Inside a pump's gauge, one part has to bring air at up to 11 bar from the riser below to a curved, flattened pressure tube, and also carry the gauge's movement. Heights are from the inner face of the housing's floor, which is 2.5 mm thick with an 11.3 mm hole. Below it the riser's bore is about 11.5 mm wide, then 10.4 mm where an 8 × 1.5 mm O-ring seals at -23.4; it is clear to -26.5. A 2 mm cross pin at -18.5, 5.2 mm off the axis, holds the part. The tube, 6 × 1.8 mm and upright, leaves horizontally at a height of 4.5 mm, to the right as seen from above with the dial's centre nearest you, its bend starting 6 mm from the axis; it is soldered. The movement's plate lies at 9 mm on two M2 × 5 screws, 3.5 mm to each side and 3.5 mm towards the dial's centre. 100,000 a year.

Soldering and small threads both suit brass, and free-cutting C360 machines quickly. The part starts as 12 mm square bar: the square stays as a 9 mm high block, and the rest is turned to a stem 26 mm long.

The block rests on the housing's floor and gives the movement a flat top at the right height. A slot 3 mm deep, 0.2 mm larger than the tube each way, leaves a gap for solder. A 4.5 mm bore up the stem meets a 1.2 mm feed hole into the tube.

The stem is 11.1 mm where it passes floor and riser, and steps down to the O-ring's groove. The pin runs in a groove right round it, so the gauge can be turned into line before fixing. It holds 93 N at 11 bar. The M2 holes stop clear of the air bore, with over 1.5 mm of brass between them.

CAD program (OpenSCAD, mm):

```openscad
/* Socket. */

$fn = 96;
eps = 0.01;

GLAND_W = 2.2;
LAND = 1.05;
SMALL_ROOT = 4;
SPIGOT_STEP = 0.5;
SPIGOT_RAMP = [1.8, 3.2];
SPIGOT_SEAL = 4.9;
SPIGOT_TIP = 7.5;
SOCKET_PIN = -18.5;  // height of the cross pin
BLOCK_W = 12;
BLOCK_H = 9;
SOCKET_L = SPIGOT_TIP - SOCKET_PIN;
SOCKET_BORE = 4.5;
SLOT_DEPTH = 3;
FEED_D = 1.2;
SCREW_D = 2;
SCREW_L = 5;
SCREW_DRILL = 1.6;
SCREW_DRILLED = 6.2;
TUBE_W = 1.8;
TUBE_H = 6;
TUBE_Z = 4.5;
screws = [for (x = [-3.5, 3.5]) [x, -3.5]];

// Half section of an O-ring groove centred at z, from the top down.
function gland(root, land, z) =
    let (half = GLAND_W / 2)
    [[land, z + half + 0.1], [root, z + half], [root, z - half], [land, z - half - 0.1]];

// Half section of a plug-in spigot from its shoulder down: guide grooved for the pin, ramp, gland and tip.
function spigot(root, shoulder, pin) =
    let (land = root + LAND)
    concat(
        [[land + SPIGOT_STEP, shoulder]],
        gland(root, land + SPIGOT_STEP, pin),
        [[land + SPIGOT_STEP, pin - SPIGOT_RAMP[0]], [land, pin - SPIGOT_RAMP[1]]],
        gland(root, land, pin - SPIGOT_SEAL),
        [[land, pin - SPIGOT_TIP + 0.5], [land - 0.4, pin - SPIGOT_TIP]]
    );

module plug() {
    rotate_extrude()
        polygon(concat([[0, eps]], spigot(SMALL_ROOT, eps, SOCKET_PIN), [[0, -SOCKET_L]]));
}

module bore() {
    translate([0, 0, -SOCKET_L - eps])
        cylinder(d = SOCKET_BORE, h = SOCKET_L + TUBE_Z + 1 + eps);
}

module slot() {
    translate([BLOCK_W / 2 - SLOT_DEPTH, 0, TUBE_Z])
        rotate([0, 90, 0])
            linear_extrude(SLOT_DEPTH + eps)
                hull()
                    for (side = [-1, 1])
                        translate([side * (TUBE_H - TUBE_W) / 2, 0])
                            circle(d = TUBE_W + 0.2);
}

module feed() {
    translate([0, 0, TUBE_Z])
        rotate([0, 90, 0])
            cylinder(d = FEED_D, h = BLOCK_W);
}

module hole(d, depth) {
    translate([0, 0, BLOCK_H - depth])
        cylinder(d = d, h = depth + eps);
}

module socket() {
    difference() {
        union() {
            translate([-BLOCK_W / 2, -BLOCK_W / 2, 0])
                cube([BLOCK_W, BLOCK_W, BLOCK_H]);
            plug();
        }
        bore();
        slot();
        feed();
        for (p = screws)
            translate(p) {
                hole(SCREW_D, SCREW_L);
                hole(SCREW_DRILL, SCREW_DRILLED);
            }
    }
}

socket();
```
